- Forms the mouth and floor of a drum that collects asteroid soil, and spreads gas round that mouth. Datum: the ground face, heights measured up from it.
- Mouth: 210 mm clear. A film flap 220 mm across rests on its upper edge at 34 mm.
- Closing ring below: 5 mm thick, 305 mm across, with 35 M2.5 threads on a 293 mm circle. Its 250 mm recess is 3.5 mm deep, and its inner edge is 215 mm across.
- Gas must leave evenly between that edge and the mouth, through 300 to 400 mm².
- A 6 mm gas pipe arrives from above, 116 mm from the axis and, seen from the ground, 15 degrees counterclockwise from one of the posts. Its end is 6.02 mm across, to be pressed in up to an 8 mm shoulder at 22 mm.
- Screen: 275 mm inside, its lower edge at 8 mm.
- Six posts, 8 mm across, end at 10 mm on a 260 mm circle, with M3 threads.
- Gas pressure: 1 bar at most. Mass matters.
- One a year.

Even flow from a single pipe needs a ring channel roomier than the slit. I put a groove between 214 and 244 mm diameter, open toward the closing ring. With the ring's recess it is 15 x 15.5 mm, about 230 mm² each way round, where each way feeds 168 mm² of slit. That is no wide margin, so the evenness has to be tested.

The mouth's wall is 2 mm thick, so its outside is 214 mm. Against the ring's 215 mm edge that leaves a slit of 0.5 mm, 337 mm² in all. The wall ends 0.5 mm above the ground face and rises to 34 mm as the flap's seat.

The channel's roof is 5 mm thick, to hold the gas pipe. Outside it a stepped flange takes the countersunk post screws in 5 mm of metal, centres the screen on 274.9 mm, and thins to 3 mm at the rim. A 1 mm step of 249.9 mm centres the closing ring to 0.05 mm. That alone lets the slit run from 0.45 to 0.55 mm round the mouth, so the ring is set with 0.5 mm feelers in the slit before its screws are tightened.

It is aluminium, turned from a ring blank in two chuckings. The channel, whose inner face is one side of the slit, is turned in the same chucking as the 249.9 mm step, so that the two run true to each other.

The part in CadQuery (millimetres):

```python
"""Base ring. z = 0 lies 70 mm above the ground face, and z (UP in the code) points down to the ground: a height in the brief is 70 - z."""

import cadquery as cq

HEAD_DEPTH = 70
EDGE = 0.3
GLUE_PLAY = 0.1
SPIGOT_PLAY = 0.1
CLEAR = {2: 2.4, 2.5: 2.9, 3: 3.4, 4: 4.5, 5: 5.5, 6: 6.6}
SUNK_HEAD, SUNK_BELOW = 6.72, 0.2  # ISO 10642 M3, and how far it lies under the face
LINE = 6
HEAD_LINE_Y = -30
HEAD_LINE_Z = (-12, -112)
SOLE = 305
SCREEN = 275
MOUTH_D = 210
THROAT_Z, THROAT_WALL, FLOOR_Z, FLANGE_Z, SOLE_Z = 36, 2, 60, 62, 65
CHANNEL = 250
NOZZLE = 0.5
PLENUM, PLENUM_Z, PLENUM_ROOF, SOLE_PILOT = 244, 53, 5, 1  # a ring groove that spreads the gas evenly to the nozzle slit
CLOSURE_SCREWS = (2.5, 8, 35, 293, 0)
POST_SCREWS = (3, 20, 6, 260, 30)
UP = (0, 0, 1)
AHEAD = (1, 0, 0)


def level(z):
    """A workplane at height z that faces the ground."""
    return cq.Workplane(cq.Plane((0, 0, z), AHEAD, UP))


def circle_of(piece, screws, z):
    """The places of a circle of screws on the piece."""
    _, _, count, across, first = screws
    return piece.copyWorkplane(level(z)).polarArray(across / 2, first, 360, count)


throat, nose, roof, pilot = MOUTH_D + 2 * THROAT_WALL, HEAD_DEPTH - NOZZLE, PLENUM_Z - PLENUM_ROOF, CHANNEL - SPIGOT_PLAY

# half the section, its square outside corners broken
base = (
    cq.Workplane("XZ")
    .moveTo(MOUTH_D / 2 + EDGE, THROAT_Z)
    .hLineTo(throat / 2 - EDGE).line(EDGE, EDGE)
    .vLineTo(roof)
    .hLineTo(CHANNEL / 2 - EDGE).line(EDGE, EDGE)
    .vLineTo(FLOOR_Z)
    .hLineTo((SCREEN - GLUE_PLAY) / 2 - EDGE).line(EDGE, EDGE)
    .vLineTo(FLANGE_Z)
    .hLineTo(SOLE / 2 - EDGE).line(EDGE, EDGE)
    .vLineTo(SOLE_Z - EDGE).line(-EDGE, EDGE)
    .hLineTo(pilot / 2)
    .vLineTo(SOLE_Z + SOLE_PILOT - EDGE).line(-EDGE, EDGE)
    .hLineTo(PLENUM / 2)
    .vLineTo(PLENUM_Z)
    .hLineTo(throat / 2)
    .vLineTo(nose - EDGE).line(-EDGE, EDGE)
    .hLineTo(MOUTH_D / 2 + EDGE).line(-EDGE, -EDGE)
    .vLineTo(THROAT_Z + EDGE)
    .close()
    .revolve(360, (0, 0, 0), (0, 1, 0))
)
base = circle_of(base, CLOSURE_SCREWS, SOLE_Z).hole(CLEAR[CLOSURE_SCREWS[0]])
base = circle_of(base, POST_SCREWS, SOLE_Z).cskHole(CLEAR[3], SUNK_HEAD + 2 * SUNK_BELOW, 90)
base = base.copyWorkplane(level(PLENUM_Z)).pushPoints([(-HEAD_LINE_Z[1], HEAD_LINE_Y)]).hole(LINE)

result = base
```
